Design the upper terminal of a vacuum capacitor, which is also the top of its vacuum vessel. Heights are from its open rim, which faces down.

- Rim: joins a flat ring, 57 mm bore and 61 mm outside.
- Terminal: a customer's strap closes on a 50 mm diameter and feeds 80 A rms at 13.56 MHz.
- Top: outside face at 31 mm, carrying a flat 42 mm square plate. A central spigot of 21.94 mm passes through.
- A bellows, 32 mm outside, hangs inside on the axis, up against the top.
- Pumping: a 6 mm tube with a 4.14 mm spigot, 45 mm long until it is closed off. It must pass clear of plate and strap.
- Outside air at 1 bar; furnace joining at about 800 °C.
- Everything left on the finished vessel fits a 70 mm cylinder.
- 3,000 a year.

The current and the furnace point to oxygen-free copper, and an even-walled hollow shape to deep drawing. The wall is 1.5 mm; air pressure puts only 0.1 × 30 / 1.5 = 2 MPa in it.

The form steps inwards as it rises: 60 mm at the rim, a 50 mm band for the strap, then a cone to 36 mm at the top. The cone clears the bellows and gives the pump tube a sloping face, so the tube points outwards and upwards between strap and plate. Its 4.2 mm hole is square to the cone, 24 mm above the rim.

Drawing needs generous corners, so the outside radii run from 2.4 to 6 mm. They cost band length: only about 4 mm of the 50 mm diameter is straight, and the strap must be narrow. The 22 mm centre hole and the pump hole are pierced after drawing, and the ends are lapped parallel.

The part in OpenSCAD (millimetres):

```openscad
// Upper cup.

$fn = 180;

WALL = 1.5;
CUP_D = 60;
UPPER_H = 31;
SHOULDER_Z = 9;
SHOULDER_R = 6;
BAND_D = 50;
BAND_Z = 11.5;
CONE_Z = 18;
CONE_TOP_D = 36;
BAND_R = 2.4;
CONE_R = 3.6;
TOP_R = 3;
PUMP_Z = 24;
PUMP_D = 4.2;
CONE_ANGLE = atan2((BAND_D - CONE_TOP_D) / 2, UPPER_H - CONE_Z);
BELLOWS_BORE = 22;
ARC_STEPS = 24;
eps = 0.01;

function unit(v) = v / norm(v);

// Points of the arc that rounds corner p, between its neighbours a and b.
function rounded(a, p, b, r) =
    let (
        u = unit(a - p),
        v = unit(b - p),
        half = acos(u * v) / 2,
        centre = p + unit(u + v) * r / sin(half),
        from = p + u * r / tan(half) - centre,
        start = atan2(from[1], from[0]),
        sweep = sign(u[1] * v[0] - u[0] * v[1]) * (180 - 2 * half)
    )
    [for (i = [0 : ARC_STEPS])
        let (t = start + sweep * i / ARC_STEPS)
        centre + r * [cos(t), sin(t)]];

// The upper cup's outside as a section, or its inside at an inset of one wall.
module upper_form(inset) {
    // x, z, corner radius
    corners = [
        [-5, -5, 0],
        [CUP_D / 2, -5, 0],
        [CUP_D / 2, SHOULDER_Z, SHOULDER_R],
        [BAND_D / 2, BAND_Z, BAND_R],
        [BAND_D / 2, CONE_Z, CONE_R],
        [CONE_TOP_D / 2, UPPER_H, TOP_R],
        [-5, UPPER_H, 0]
    ];
    n = len(corners);
    function at(i) = [corners[i % n][0], corners[i % n][1]];

    offset(delta = -inset)
        polygon([for (i = [0 : n - 1])
            let (r = corners[i][2])
            each (r > 0 ? rounded(at(i + n - 1), at(i), at(i + 1), r) : [at(i)])]);
}

module pump_port() {
    translate([BAND_D / 2 - (PUMP_Z - CONE_Z) * tan(CONE_ANGLE), 0, PUMP_Z])
        rotate([0, 90 - CONE_ANGLE, 0])
            cylinder(d = PUMP_D, h = 4 * WALL, center = true);
}

module cup() {
    difference() {
        rotate_extrude()
            intersection() {
                difference() {
                    upper_form(0);
                    upper_form(WALL);
                }
                square([CUP_D, UPPER_H + 1]);
            }
        translate([0, 0, -eps])
            cylinder(d = BELLOWS_BORE, h = UPPER_H + 2 * eps);
        pump_port();
    }
}

cup();
```
